Wires run through the middle of a robot joint, inside a motor shaft that turns at 3,000 rpm, and need a guard that also carries the output's encoder ring. Heights are from the output flange's inner face. That flange offers a socket of 16.97 mm diameter, 16 mm deep, in a raised hub; the socket's floor is at height 0. The motor shaft's 20 mm bore runs from 23.5 to 105.5 mm, and the guard is inserted through it from below. The encoder ring must sit at exactly 107 mm; it has a 17 mm bore, stepped to 18 mm below that height, and a cone-point M2 screw at 108.3 mm. A ball bearing of 17 mm bore steadies the end from 110.5 mm up, and a cable grommet begins at 114.2 mm. Leads pass with plugs fitted, so the bore should be 14 mm or more. 4,500 a year.

Space is tight: wires inside, a spinning shaft outside. A 1 mm wall in 304 stainless gives a 15 mm bore and a 17 mm outside, 1.5 mm clear of the shaft all round. It starts as thicker drawn tube, is turned outside and at its ends, cross-drilled, and ground outside so that it runs true.

The lower end is pressed into the flange with 0.03 mm of interference. A collar 17.8 mm in diameter and 1 mm high ends at 107 mm and sets the encoder ring's height. It is small enough to pass through the shaft with 1.1 mm to spare all round, so the tube can go in complete.

Above the collar the diameter is 16.99 mm, so ring and bearing slide on, and off again for service. A 1.2 mm cross hole takes the screw's cone, which fixes the ring's angle without play. The tube ends at 113.8 mm, 0.4 mm short of the grommet.

The model, in FreeCAD:

```python
"""Large cable tube."""

import math
import FreeCAD as App
import Part
from FreeCAD import Vector

CARRIER = 3
SPACER = 4
MOTOR_HUB = 3
OUTPUT_HUB = 7.2
READER_HEIGHT = 7.5
HUB_SCREW_ANGLES = (0, 90)
CONE_HOLE = 1.2
TUBE_COLLAR, TUBE_COLLAR_H = 0.8, 1  # the output encoder ring's seat: on diameter, and high
TUBE_PLAY = 0.01
BUSH = 2.6


class JointSize:
    """One size of joint. z runs up from the output flange's inner face, which is level with the floor of its socket."""

    def __init__(self, spline_top, plate, stack, winding, tube_d, bearing_h, seal_h, brake_h):
        self.tube_d = tube_d
        self.seal_z = spline_top + 1
        self.front_z = self.seal_z + seal_h + 0.5
        self.stator_z = self.front_z + bearing_h + 0.5 + winding
        self.rear_z = self.stator_z + stack + winding + 0.5
        self.case_top = self.rear_z + 1.5
        self.plate_top = self.case_top + plate
        self.encoder_z = self.plate_top + brake_h + 0.5
        self.carrier_z = self.encoder_z + READER_HEIGHT
        self.ring_seat = self.encoder_z + MOTOR_HUB + 0.5 + TUBE_COLLAR_H
        self.board_z = self.carrier_z + CARRIER + SPACER
        self.bush_z = self.board_z - 0.2 - BUSH
        self.tube_bore = self.tube_d - 2


LARGE = JointSize(
    spline_top=34, plate=9,
    stack=22, winding=4, tube_d=17,
    bearing_h=7, seal_h=4,
    brake_h=14)


def polar(radius, angle):
    return radius * math.cos(math.radians(angle)), radius * math.sin(math.radians(angle))


def chamfered(profile):
    """Corners (diameter, z) or (diameter, z, chamfer) of a half section, as points in the XZ plane."""
    corners = [Vector(p[0] / 2, 0, p[1]) for p in profile]
    points = []
    for k, (p, here) in enumerate(zip(profile, corners)):
        sides = corners[k - 1], corners[(k + 1) % len(corners)]
        points += [here + (side - here).normalize() * p[2] for side in sides] if len(p) > 2 else [here]
    return points


def section(profile):
    points = chamfered(profile)
    return Part.Face(Part.makePolygon(points + points[:1]))


def cable_tube_profile(j):
    """Its collar passes through the motor shaft, and seats the output encoder ring just above it."""
    collar, journal, low, end = j.tube_d + TUBE_COLLAR, j.tube_d - TUBE_PLAY, j.ring_seat - TUBE_COLLAR_H, j.bush_z - 0.4
    return [(j.tube_bore, 0, 0.3), (j.tube_d, 0, 0.3), (j.tube_d, low), (collar, low), (collar, j.ring_seat), (journal, j.ring_seat),
            (journal, end, 0.3), (j.tube_bore, end, 0.3)]


def cable_tube_holes(j):
    angle, z = HUB_SCREW_ANGLES[0], j.encoder_z + OUTPUT_HUB - 1.4
    return Part.makeCylinder(CONE_HOLE / 2, 1.5, Vector(*polar(j.tube_d / 2, angle), z), Vector(*polar(-1, angle), 0))


j = LARGE
profile = cable_tube_profile(j)
holes = cable_tube_holes(j)

piece = section(profile).revolve(Vector(0, 0, 0), Vector(0, 0, 1), 360)

result = piece.cut(holes)
Part.show(result)
```
